- Sets the distance between a drone frame's two plates near its middle, and gives fixing points above and below.
- Datum: upper face of the bottom plate, on the spacer's axis.
- Bottom plate: 1 mm thick, 6.2 mm hole. It must stay fixed to the spacer while the top plate and the floor cover are off.
- Top plate: 1 mm thick, underside at +34 mm, 3.4 mm hole. In some places a 1.5 mm equipment shelf lies on it and shares the M3 x 8 screw.
- Floor cover: hangs in a rubber grommet of 6 mm bore. An M3 x 8 screw with a 0.8 mm washer holds it, and the washer must stop at -8.1 mm.
- The shelf's load is about 60 g at up to 25 g in a hard landing, over four spacers.
- 900 a year, used outdoors.

Three joints meet here and each must open without the others. So the spacer holds the bottom plate by itself and offers a separate thread at each end.

- It is turned from 8 mm hexagon bar of 6061: 34 mm between shoulders, with flats to hold it while the screws are driven.
- The foot is M6 x 0.75 and 8.1 mm long. A thin nut clamps the bottom plate; the rest passes through the grommet, and the washer stops on its end, so the rubber gets a set squeeze.
- Both ends are tapped M3, 8 mm deep, with the drill going 2 mm further. The upper screw engages 7 mm through the plate alone and 5.5 mm with the shelf; the lower one 7.2 mm.
- The middle 22 mm stays solid, since nothing has to pass through.
- The shelf adds only about 4 N a spacer, so the threads and shoulders set the size.

The part in FreeCAD (millimetres):

```python
"""Plate spacer. The top plate is screwed to its head, and a washer that holds the lower cover to its foot."""

import math

import FreeCAD as App
import Part
from FreeCAD import Vector

M3 = 3
M3_CORE = 2.5
LEAD_IN = 0.5
ARM_Z = 424
FRAME_T, PLATE_GAP = 1, 34
DECK_Z = ARM_Z - PLATE_GAP / 2
BOTTOM_Z = DECK_Z - FRAME_T
TOP_Z = ARM_Z + PLATE_GAP / 2
SPACER_FLATS, SPACER_TAP = 8, 8  # hexagon bar
SPIGOT_D = 6
SPIGOT_NUT_H = 3
COVER_H = 40
COVER_WALL = 0.9
RIM_PLAY = 0.5  # between the trimmed rim and the top plate
COVER_Z = TOP_Z - RIM_PLAY - COVER_H
SQUEEZED_LIP = BOTTOM_Z - SPIGOT_NUT_H - COVER_Z - COVER_WALL  # under a post's nut, and as much again over the washer
FOOT_Z = COVER_Z - SQUEEZED_LIP
SPIGOT_FOOT = DECK_Z - FOOT_Z


def frame_post():
    """Hexagon bar between the plates; a nut on its threaded foot clamps the bottom plate, and the foot goes on through the cover's grommet."""
    r = SPACER_FLATS / 2 / math.cos(math.pi / 6)
    corners = [Vector(r * math.cos(i * math.pi / 3), r * math.sin(i * math.pi / 3), 0) for i in range(6)]
    hexagon = Part.Face(Part.makePolygon(corners + corners[:1]))
    post = hexagon.extrude(Vector(0, 0, PLATE_GAP))
    spigot = Part.makeCylinder(SPIGOT_D / 2, SPIGOT_FOOT, Vector(0, 0, -SPIGOT_FOOT))
    post = post.fuse(spigot).removeSplitter()
    foot_edges = [e for e in post.Edges if abs(e.CenterOfMass.z + SPIGOT_FOOT) < 1e-4]
    return post.makeChamfer(LEAD_IN, foot_edges)


spacer = frame_post()
for end, inward in (
    (Vector(0, 0, PLATE_GAP), Vector(0, 0, -1)),
    (Vector(0, 0, -SPIGOT_FOOT), Vector(0, 0, 1)),
):
    spacer = spacer.cut(Part.makeCylinder(M3 / 2, SPACER_TAP, end, inward))
    spacer = spacer.cut(Part.makeCylinder(M3_CORE / 2, SPACER_TAP + 2, end, inward))

result = spacer
Part.show(result)
```
